The hand squeezes this handle with 200 N or more to lock a pair of pliers; take the front rivet as datum, x rearward and y towards the other handle. At the datum it drives a jaw lug 6 mm thick and 5.3 mm in radius (rivet shank 5.5, tail 4.5 mm), at (19.8, 8.4) it carries a 3 mm link (5 and 4 mm), and at (54, 1.8) a release lever 7.6 mm wide (3.5 and 2.5 mm), whose nose must rest on it at (44.8, -1.4). The first two rivets are pressed towards each other with 7.0 kN, the tool roll allows the tail to reach x = 120, and 200,000 pieces a year must stand damp and sweat.

Three pieces of different thickness sit between the same two walls, so the width has to change along the handle. I press one channel from 2 mm 16MnCr5, then harden and nickel it.

- The fork is 6.2 mm wide inside, for the jaw. Its floor starts only 6.5 mm behind the rivet, so the 5.3 mm lug can turn.
- The waist closes to 3.4 mm and centres the link with 0.2 mm a side.
- The grip opens to 8 mm inside and 12 mm outside, which takes the lever and fills the hand better than the waist would.

The step behind the fork is spread over 1.6 mm, and the way out to the grip over 10.5 mm, so the sheet isn't torn. Each wall takes 3.5 kN at the link rivet; on its 4.15 mm tail hole that is 3,500 / (4.15 × 2) = 420 MPa of bearing pressure. The floor under the lever's nose is its rest. The tail is shallow and ends at x = 96.8.

The part in CadQuery (millimetres):

```python
"""Moving handle."""

import cadquery as cq

FORK_PIN = (-5.5, -23.5)
LINK_PIN = (14.3, -15.1)
LEVER_PIN = (48.5, -21.7)
JAW_RIVET, LINK_RIVET, LEVER_RIVET, PIN_PLAY = (5.5, 4.5), (5, 4), (3.5, 2.5), 0.15
PLATE = 6
SHEET = 2
OPEN = 22
SIDE_PLAY = 0.1
FORK_HALF = PLATE / 2 + SIDE_PLAY + SHEET
LINK_T, LINK_PLAY = 3, 0.2
GRIP_HALF, GRIP_R, GRIP_L, GRIP_END_R = 6, 5, 96.8, 5.5
WAIST_HALF, WAIST_R, WAIST_TO, GRIP_FROM = LINK_T / 2 + LINK_PLAY + SHEET, 3.6, 29.5, 40
FLOOR_FROM, JOGGLE_X, JOGGLE_L = 6.5, 7.6, 1.6
GRIP_RIVETS = [(FORK_PIN, JAW_RIVET, -1), (LINK_PIN, LINK_RIVET, -1), (LEVER_PIN, LEVER_RIVET, 1)]  # place, pin, and the side that it enters from
GRIP_FORM = [(-10, -13, 0), (9.5, -4, 40), (25, -0.6, 36), (43, -3, 80), (63, -8.3, 70), (85, -9.6, 150), (100, -9.5, 0), (100, OPEN, 0), (-10, OPEN, 0)]
GRIP_SIDE = [(-6.9, 2.5, 5.2), (-3.3, -6.5, 5.2), (5, -3.8, 0), (FLOOR_FROM, -5.5, 0), (FLOOR_FROM, -12, 0), (98, -12, 0), (98, -8.6, 0),
             (92.5, -5.4, 6), (69.5, -4.2, 20), (54.5, 7.1, 10), (45, 7.2, 30), (28, 13.1, 30), (16.5, 14, 12)]


def seen_from(pin, point):
    return point[0] - pin[0], point[1] - pin[1]


def profile(corners):
    face = cq.Face.makeFromWires(cq.Wire.makePolygon([cq.Vector(x, y, 0) for x, y, _ in corners], close=True))
    for x, y, radius in corners:
        if radius:
            corner = min(face.Vertices(), key=lambda v: (v.Center() - cq.Vector(x, y, 0)).Length)
            face = face.fillet2D(radius, [corner])
    return face.outerWire()


def slab(outline, half):
    """An outline in XY, extruded to both sides."""
    return cq.Workplane("XY").add(outline).toPending().extrude(2 * half).translate((0, 0, -half))


def channel(form, half, radius, wall):
    """The solid within a channel's outer face, or with a wall, within its inner face."""
    outline = profile(form)
    if wall:
        outline = outline.offset2D(-wall, "intersection")[0]
    return (
        slab(outline, half - wall)
        .faces("|Z")
        .edges()
        .filter(lambda edge: abs(edge.tangentAt(0.5).x) > 0.1 and abs(edge.Center().y) < OPEN - 2 * SHEET)
        .fillet(radius - wall)
    )


def rivet_holes(pin, side, place):
    """The holes in a channel's two walls: the shank's on that side, the tail's on the other."""
    shank, tail = (
        cq.Workplane("XY", origin=(*place, 0)).circle((size + PIN_PLAY) / 2).extrude(way * OPEN)
        for size, way in zip(pin, (side, -side))
    )
    return shank.union(tail)


def grip_form(wall=0):
    """The moving handle's channel: fork, joggle, waist, and a flowing ramp out to the grip."""
    step, third = JOGGLE_X - 0.4 * wall, (GRIP_FROM - WAIST_TO) / 3

    def length(start, end, half, radius):
        span = cq.Workplane("XY", origin=((start + end) / 2, 0, 0)).box(end - start, 3 * OPEN, OPEN)
        return channel(GRIP_FORM, half, radius, wall).intersect(span)

    def end_wire(solid, side):
        return solid.faces(side).val().outerWire()

    fork = length(-OPEN, step, FORK_HALF, WAIST_R)
    waist = length(step + JOGGLE_L, WAIST_TO, WAIST_HALF, WAIST_R)
    grip = length(GRIP_FROM, GRIP_L + OPEN, GRIP_HALF, GRIP_R)
    ramp = [length(WAIST_TO + i * third, GRIP_FROM, WAIST_HALF + share * (GRIP_HALF - WAIST_HALF), WAIST_R + share * (GRIP_R - WAIST_R))
            for i, share in ((1, 0.26), (2, 0.74))]
    joggle = cq.Solid.makeLoft([end_wire(fork, ">X"), end_wire(waist, "<X")])
    flow = cq.Solid.makeLoft([end_wire(waist, ">X"), *[end_wire(part, "<X") for part in (*ramp, grip)]])
    return fork.union(waist).union(grip).union(joggle).union(flow)


def round_tail(length, half, radius):
    """A tail that is rounded as seen from above."""
    return (
        cq.Workplane("XY", origin=(-OPEN, 0, 0))
        .box(length + OPEN, 2 * OPEN, 2 * half, centered=(False, True, True))
        .edges(">X and |Y")
        .fillet(radius)
    )


handle = (
    grip_form()
    .cut(grip_form(SHEET))
    .intersect(slab(profile(GRIP_SIDE), OPEN))
    .intersect(round_tail(GRIP_L, GRIP_HALF + 0.5, GRIP_END_R))
    .cut(cq.Workplane("XY", origin=(FLOOR_FROM - OPEN / 2, 0, 0)).box(OPEN, OPEN, 2 * (FORK_HALF - SHEET)))
)
for place, pin, side in GRIP_RIVETS:
    handle = handle.cut(rivet_holes(pin, side, seen_from(FORK_PIN, place)))

result = handle
```
